We need one clamp for two places on each powered leg. Four go into a frame, so 40 a year.

In the first place it grips two parallel rods, 16 mm in diameter and 28 mm apart, one above the other. It carries the hip drive's pivot stud midway between them, at right angles to both. The stud has an M8 thread 13 mm long and an 18 mm collar, and points left on one leg and right on the other. The drive pulls with 400 N, and with 610 N at its peak, 21 mm out from the clamp's face, of which up to 185 N, and 280 N at the peak, acts along the rods. In the second place the clamp sits on a single 16 mm rod behind the heel, as a balance weight of 100 to 200 g. Its position has to be adjustable in both.

The block is 40 mm wide, 66 mm high and 24 mm long, milled from 6061. At that size it weighs roughly 0.13 kg, which also suits the heel.

Two bores of 16.05 mm take the rods. From each a 1.5 mm slit runs out to the nearer end, and an M5 screw 26 mm from the middle closes it. Each rod so has its own clamp, and the block still grips when only one rod is there. Loosening the screws lets it slide.

The rods leave 12 mm between their bores. The M8 hole passes through the middle of that; there it is only its 6.8 mm core, with 2.6 mm of metal on either side. It is threaded from both faces, 16 mm deep, so one part fits left and right legs. The stud's collar bears on the flat face beside it.

CAD program (build123d, mm):

```python
"""Rod clamp. A slit clamp for a pair of rods: it carries the hip actuator's eye, or balances the foot."""

from collections import namedtuple
from build123d import *

X, Y, Z = Vector(1, 0, 0), Vector(0, 1, 0), Vector(0, 0, 1)
SIDES = (-1, 1)  # the patient's right, then left; the patient faces -y
LEAD_IN = 0.5
BLOCK = 40
ROD_D = 16
ROD_PITCH = 28
ROD_PLAY = 0.05
CLAMP_LENGTH, CLAMP_HALF, CLAMP_SCREW_AT, CLAMP_SLIT = 24, 33, 26, 1.5
PITCH = {3: 0.5, 4: 0.7, 5: 0.8, 6: 1, 8: 1.25, 10: 1.5, 16: 2}
TAP_DRILL = {3: 2.5, 4: 3.3, 5: 4.2, 6: 5, 8: 6.8, 10: 8.5, 16: 14}
CLEARANCE = {3: 3.4, 4: 4.5, 5: 5.5, 6: 6.6, 8: 9, 10: 11}
Bore = namedtuple("Bore", "kind at way d depth through mouth")


def drilled(at, way, d, depth, through=True, mouth=0):
    return Bore("drill", Vector(at), way, d, depth, through, mouth)


def clear(at, way, m, depth, mouth=0):
    return drilled(at, way, CLEARANCE[m], depth, mouth=mouth)


def reamed(at, way, d, depth, through=True):
    return Bore("ream", Vector(at), way, d, depth, through, d + 2 * LEAD_IN)


def tapped(at, way, m, depth, through=False):
    return Bore("tap", Vector(at), way, m, depth, through, 0)


def counterbored(at, way, d, depth):
    return Bore("sink", Vector(at), way, d, depth, False, 0)


def aim(at, way):
    """A place whose z axis points the given way."""
    return Location(Plane(origin=at, z_dir=way))


def cut_holes(bores):
    """Cuts holes into the part that is being built; a blind thread has three pitches of core hole under it."""
    below = (Align.CENTER, Align.CENTER, Align.MIN)
    for bore in bores:
        with Locations(aim(bore.at, bore.way)):
            Cylinder(bore.d / 2, bore.depth, align=below, mode=Mode.SUBTRACT)
            if bore.kind == "tap" and not bore.through:
                Cylinder(TAP_DRILL[bore.d] / 2, bore.depth + 3 * PITCH[bore.d], align=below, mode=Mode.SUBTRACT)
            if bore.mouth:
                Cone(bore.mouth / 2, bore.d / 2 - 0.5, (bore.mouth - bore.d) / 2 + 0.5, align=below, mode=Mode.SUBTRACT)


def span(xs, ys, zs, mode=Mode.ADD):
    """A box between limits, on the part that is being built."""
    with Locations((min(xs), min(ys), min(zs))):
        Box(abs(xs[1] - xs[0]), abs(ys[1] - ys[0]), abs(zs[1] - zs[0]), align=Align.MIN, mode=mode)


ROD_OFFSETS = [side * ROD_PITCH / 2 for side in SIDES]
SINK = (10, 6)  # counterbore for the M5 cross screws


def cross_screw(at, thread_depth):
    return [counterbored(at - X * BLOCK / 2, X, *SINK), clear(at - X * BLOCK / 2, X, 5, (BLOCK - CLAMP_SLIT) / 2), tapped(at + X * BLOCK / 2, -X, 5, thread_depth, True)]


def both_sides(y, z, m, depth):
    """A thread from each side, so that the block serves the left leg and the right."""
    threads = [tapped((side * BLOCK / 2, y, z), X * -side, m, depth) for side in SIDES]
    if depth + 4 * PITCH[m] < BLOCK / 2:
        return threads
    return [drilled((BLOCK / 2, y, z), -X, TAP_DRILL[m], BLOCK), *[bore._replace(kind="thread") for bore in threads]]


ROD_CLAMP_HOLES = [*[reamed((0, CLAMP_LENGTH / 2, z), -Y, ROD_D + ROD_PLAY, CLAMP_LENGTH) for z in ROD_OFFSETS], *both_sides(0, 0, 8, 16),
                   *[bore for side in SIDES for bore in cross_screw(Z * side * CLAMP_SCREW_AT, (BLOCK - CLAMP_SLIT) / 2)]]


def rod_clamp_outline():
    with BuildSketch() as shape:
        RectangleRounded(BLOCK, 2 * CLAMP_HALF, 4)
    return shape.sketch


with BuildPart() as clamp:
    extrude(Plane.XZ * rod_clamp_outline(), CLAMP_LENGTH / 2, both=True)
    cut_holes(ROD_CLAMP_HOLES)
    for side, z in zip(SIDES, ROD_OFFSETS):
        span((-CLAMP_SLIT / 2, CLAMP_SLIT / 2), (-CLAMP_LENGTH, CLAMP_LENGTH), (z, side * CLAMP_HALF), Mode.SUBTRACT)

result = clamp.part
```
